Please design the gear that takes the motor's drive in a micro servo and passes it on. It turns on a fixed ø1.0 mm steel pin; z = 0 is the top of the ø2.2 mm pad at the pin's foot, 0.2 mm above the deck.

Input: a nylon pinion, 9 teeth, module 0.2, shift +0.45, tip radius 1.16 mm, 5.6 mm away, z −0.1 to 1.6. Output: a nylon wheel, 47 teeth, module 0.2, shift −0.35, tip radius 4.83 mm, 6.0 mm away, z 1.0 to 1.8. Pressure angle is 22.5°. Ratios: 5.22 in, 3.62 out.

A slowly turning ø2.0 mm collar stands 6.0 mm from the pin, up to z 1.0. The next gear on the pin starts at z 2.0 and can lift by 0.15 mm. The case wall is 5.05 mm from the axis.

It carries 0.005 N m at a stall and turns at about 4,100 rpm, greased, in both directions. Yearly need: 100,000.

The ratios fix 47 teeth on the wheel and 13 on the pinion. Both mating gears are nylon, so this one is acetal, which runs freely on steel too. Wheel and pinion are moulded as one piece with the bore, so they share an axis.

The neighbouring collar leaves 5.0 mm of radius. The wheel's tip is at 4.83 mm, 0.17 mm clear of it. The wheel is 0.8 mm thick, which leaves 0.2 mm under the wheel that it drives while the gear rests on its pad. The whole gear is 1.95 mm tall, so 0.05 mm of end play remains under its neighbour. That neighbour can lift by 0.15 mm, so this gear can rise by 0.20 mm in all, and its wheel then just touches the one that it drives. Spur teeth don't push gears along their shafts, so the greased faces only brush.

The 1.03 mm bore gives 0.03 mm of running play; more would add to the servo's free play. About 0.57 mm of wall is left under the pinion's roots. Three gates break off in 0.1 mm dimples in the underside, so no stub rubs on the deck.

The model, in FreeCAD:

```python
"""First gear."""

from math import atan, cos, degrees, hypot, pi, radians, sin, sqrt, tan

import FreeCAD as App
import Part
from FreeCAD import Vector

RUN = 0.03
FINE_LEAD_IN = 0.1
MESHES = [(0.2, 9, 47, 0.45, 1.16), (0.2, 13, 47, 0.35, 1.56), (0.3, 9, 31, 0.3, 1.73), (0.4, 7, 23, 0.3, 1.89)]
PRESSURE_ANGLE, WHEEL_TIP_R, BACKLASH = 22.5, 4.83, 0.03  # with the bearings' play, 1.9 degrees at the output
FLARE = 0.42  # in modules: how far a wheel's flank runs on below the pinion's reach before its root rounds
PINION_FLARE = 0.02  # the same under a pinion's base circle, in millimetres: it clears the wheel's tips
DECK = 13.6
GEAR_GAP = 0.2
STACK_PLAY = 0.05
WHEEL_1_T = 0.8
WHEEL_2_T = 0.8
GEAR_1_Z = DECK + GEAR_GAP
GEAR_2_Z = GEAR_1_Z + WHEEL_1_T + GEAR_GAP
GEAR_3_Z = GEAR_2_Z + WHEEL_2_T + GEAR_GAP
PIN_D = 1.0
GATES, GATE_CIRCLE_R, DIMPLE_D, DIMPLE_DEPTH = 3, 3.3, 1.1, 0.1  # each wheel's pin gates break off in dimples


def polar(radius, angle):
    return Vector(radius * cos(radians(angle)), radius * sin(radians(angle)), 0)


def gear_outline(module, teeth, shift, tip, flare, reach=0.0):
    """Involute teeth with fully rounded, tangent roots. A tooth points along +x, so wheels of odd counts mesh as drawn.

    The involute begins at reach along the line of action from the base circle; under it the flank runs straight on by flare.
    """
    alpha, step = radians(PRESSURE_ANGLE), 360 / teeth
    base = module * teeth / 2 * cos(alpha)
    thickness = module * (pi / 2 + 2 * shift * tan(alpha)) - BACKLASH / 2
    half = thickness / (module * teeth) + tan(alpha) - alpha
    first, last = reach / base, sqrt(tip ** 2 - base ** 2) / base
    rolls = [sqrt(first ** 2 + (last ** 2 - first ** 2) * share) for share in (0, 0.1, 0.35, 0.65, 1)]

    def point(roll, side, turn):
        return polar(base * hypot(1, roll), turn + side * degrees(half - roll + atan(roll)))

    def heading(roll, side, turn):
        return polar(1, turn + side * degrees(half - roll))

    def foot(side, turn):
        return point(first, side, turn) - heading(first, side, turn) * flare

    def flank(side, turn):
        curve = Part.BSplineCurve()
        curve.interpolate(
            Points=[point(roll, side, turn) for roll in rolls],
            InitialTangent=heading(first, side, turn),
            FinalTangent=heading(last, side, turn),
        )
        return curve.toShape()

    def root(turn):
        start, end = foot(1, turn), foot(-1, turn + step)
        chord = end - start
        sagitta = chord.Length / 2 * tan(chord.getAngle(heading(first, 1, turn) * -1) / 2)
        middle = (start + end) * 0.5 - polar(sagitta, turn + step / 2)
        return Part.Arc(start, middle, end).toShape()

    edges = []
    for turn in (k * step for k in range(teeth)):
        edges += [
            Part.LineSegment(foot(-1, turn), point(first, -1, turn)).toShape(),
            flank(-1, turn),
            Part.Arc(point(last, -1, turn), polar(tip, turn), point(last, 1, turn)).toShape(),
            flank(1, turn),
            Part.LineSegment(point(first, 1, turn), foot(1, turn)).toShape(),
            root(turn),
        ]
    return Part.Face(Part.Wire(edges))


def pinion_outline(mesh):
    module, teeth, _, shift, tip = mesh
    return gear_outline(module, teeth, shift, tip, PINION_FLARE)


def wheel_outline(mesh):
    module, pinion, teeth, shift, pinion_tip = mesh
    alpha = radians(PRESSURE_ANGLE)
    reach = module * (pinion + teeth) / 2 * sin(alpha) - sqrt(pinion_tip ** 2 - (module * pinion / 2 * cos(alpha)) ** 2)
    return gear_outline(module, teeth, -shift, WHEEL_TIP_R, FLARE * module, reach)


def gate_dimples():
    """In a wheel's underside."""
    return [
        Part.makeCone(DIMPLE_D / 2, DIMPLE_D / 2 - DIMPLE_DEPTH, DIMPLE_DEPTH, polar(GATE_CIRCLE_R, k * 360 / GATES))
        for k in range(GATES)
    ]


wheel = MESHES[0]
wheel_t = WHEEL_1_T
pinion = MESHES[1]
height = GEAR_3_Z - GEAR_1_Z - STACK_PLAY
bore = PIN_D + RUN

gear = wheel_outline(wheel).extrude(Vector(0, 0, wheel_t))
gear = gear.fuse(pinion_outline(pinion).translated(Vector(0, 0, wheel_t)).extrude(Vector(0, 0, height - wheel_t)))
gear = gear.cut(Part.makeCylinder(bore / 2, height))
gear = gear.cut(Part.makeCone(bore / 2 + FINE_LEAD_IN, bore / 2, FINE_LEAD_IN))
for dimple in gate_dimples():
    gear = gear.cut(dimple)

result = gear
Part.show(result)
```
